Handwheel that cranks a machine table's tilt, 90 turns from level to upright.

- Shaft: horizontal steel, 11.98 mm, with a 4 × 4 × 16 mm parallel key standing 1.5 mm proud. The key's middle is 14 mm from the datum, a shim face that the hub seats on. The shaft ends at 29.5 mm.
- A 44 mm cap with an M5 screw into the shaft clamps the hub from the front. Cap and screw should not stand in the way of the hand.
- Behind: a fixed flange 1.1 mm from the datum, and the front of housing and base, 22 mm from it at the nearest.
- Below: the machine table, 108 mm under the shaft's axis. From 36 mm to the left of the axis, seen from the front, also the base's ledge: its top is 76 mm under the axis, and it reaches about 17 mm ahead of the datum.
- Grip: 16 mm across, turning on a shoulder screw with 11 mm of M6 thread, 48 mm from the axis.
- Force: 60 N at the grip, so 2.9 N m.
- Coolant, oil and chips.
- 300 wheels a year.

At 2.9 N m strength is easy, so comfort and clearance set the shape. I turn the wheel from 6061 aluminium bar, which resists coolant without paint, and broach the keyway.

The rim is 124 mm across. It carries the grip at 48 mm and stays 46 mm above the machine table, enough for knuckles. The base's ledge comes within about 27 mm of the rim, but lies behind it, out of the way of a hand on the grip. The wheel is dished: the rim's back lies 28 mm ahead of the hub's face, which leaves about 50 mm behind the rim for fingers. The rim's outer edges have 4 mm radii.

At the front the hub is sunk 12 mm below the rim, so cap and screw lie out of the hand's way. The hub is 30 mm long, 0.5 mm more than the shaft, so the cap clamps it tight.

The key pushes with 2.9 / 0.006 = 480 N. Over 12 × 1.5 mm of its side that is 27 MPa, low for this alloy. The grip's M6 hole goes through the 14 mm rim, more than the screw's thread needs.

The model, in build123d:

```python
"""Tilt handwheel."""

from math import asin, cos, degrees, pi, radians, sin, tan
from typing import NamedTuple
from build123d import *

END_PLAY = 0.1
SHIM = 1
PITCH = {3: 0.5, 4: 0.7, 5: 0.8, 6: 1, 8: 1.25, 10: 1.5, 12: 1.75, 20: 1, 38: 1.5}


class Drive(NamedTuple):
    """A right-handed worm and its throated wheel, 20 degree pressure angle."""
    module: float
    teeth: int
    starts: int
    worm_d: float
    worm_l: float
    face: float
    backlash: float

    @property
    def helix(self): return degrees(asin(self.starts * self.module / self.worm_d))
    @property
    def pitch(self): return pi * self.module / cos(radians(self.helix))
    @property
    def lead(self): return self.starts * self.pitch
    @property
    def wheel_d(self): return self.teeth * self.pitch / pi
    @property
    def centres(self): return (self.wheel_d + self.worm_d) / 2
    @property
    def worm_tip(self): return self.worm_d + 2 * self.module
    @property
    def worm_root(self): return self.worm_d - 2.5 * self.module
    @property
    def wheel_tip(self): return self.wheel_d + 2 * self.module
    @property
    def wheel_outside(self): return self.wheel_tip + 0.6 * self.module
    @property
    def ratio(self): return self.starts / self.teeth

    def gap(self, d):
        """Width of the worm's groove at diameter d."""
        return self.pitch / 2 + (d - self.worm_d) * tan(radians(20))


TILT = Drive(2.5, 36, 1, 28, 32, 20, 0.1)
BOSS_Y = -182
BUSH_FLANGE = (56, 12)
TILT_WHEEL_D = 124
TILT_HUB = 30
GRIP_AT = (48, -77)
TILT_RIM = TILT_HUB + 12


def polar(r, angle):
    return r * cos(radians(angle)), r * sin(radians(angle))


BOSS_Z = -BOSS_Y - TILT.centres
INPUT_SHOULDER = BOSS_Z + BUSH_FLANGE[1] + END_PLAY
TILT_WHEEL_Z = INPUT_SHOULDER + SHIM


class Holes(NamedTuple):
    """Like holes. The z of each place points out of the metal."""
    places: list
    d: float
    depth: float
    kind: str = "drill"  # or tap, ream, bore
    counterbore: tuple = None
    countersink: float = None

    @property
    def core(self):
        """Diameter and depth of the hole under a thread."""
        return round(self.d - PITCH[self.d], 1), self.depth + 3 * PITCH[self.d]

    @property
    def seats(self):
        """Where the screws' heads bear."""
        return [place * Pos(0, 0, -self.counterbore[1] if self.counterbore else 0) for place in self.places]


TILT_WHEEL_HOLES = {"grip": Holes([Pos(*polar(*GRIP_AT), TILT_RIM)], 6, 17, "tap")}
TILT_KEY = (4, 16, TILT_WHEEL_Z + 14, 2.5, 1.8)
TILT_SEAT = 12


def outline(points, plane=Plane.XY):
    """A face through (u, v) or (u, v, corner radius)."""
    with BuildSketch(plane) as sketch:
        with BuildLine():
            Polyline([p[:2] for p in points], close=True)
        make_face()
        for u, v, *radius in points:
            if radius and radius[0]:
                fillet(sketch.vertices().sort_by_distance((u, v))[0], radius[0])
    return sketch.sketch


def half_section(points):
    """Half section of a turned piece, through (diameter, z), (diameter, z, chamfer) or (diameter, z, 0, radius)."""
    with BuildSketch(Plane.XZ) as sketch:
        add(Plane.XZ.to_local_coords(outline([(d / 2, z, *rest[1:]) for d, z, *rest in points], Plane.XZ)))
        for d, z, *rest in points:
            if rest and rest[0]:
                chamfer(sketch.vertices().sort_by_distance((d / 2, z))[0], rest[0])
    return sketch.sketch


def turn(points):
    revolve(half_section(points), Axis.Z)


def drill(table):
    for holes in table.values():
        steps = [(holes.d, holes.depth), holes.counterbore, holes.core if holes.kind == "tap" else None]
        with Locations(*[place * Pos(0, 0, 1) for place in holes.places]):
            for d, depth in filter(None, steps):
                Cylinder(d / 2, depth + 1, align=(Align.CENTER, Align.CENTER, Align.MAX), mode=Mode.SUBTRACT)
        if holes.countersink:
            with Locations(*holes.places):
                CounterSinkHole(holes.d / 2, holes.countersink / 2, holes.depth, 90)


def cut_box(low, high):
    with Locations(low):
        Box(*(b - a for a, b in zip(low, high)), align=Align.MIN, mode=Mode.SUBTRACT)


def hub_keyway(key, d):
    cut_box((0, -key[0] / 2, -1), (d / 2 + key[4], key[0] / 2, 70))


with BuildPart() as wheel:
    turn([(TILT_SEAT, 0, 0.5), (44, 0, 1), (44, 18, 0, 8), (80, TILT_RIM - 14, 0, 6), (TILT_WHEEL_D, TILT_RIM - 14, 0, 4), (TILT_WHEEL_D, TILT_RIM, 0, 4),
          (74, TILT_RIM, 0, 2), (48, TILT_HUB, 0, 2), (TILT_SEAT, TILT_HUB)])
    hub_keyway(TILT_KEY, TILT_SEAT)
    drill(TILT_WHEEL_HOLES)

result = wheel.part
```
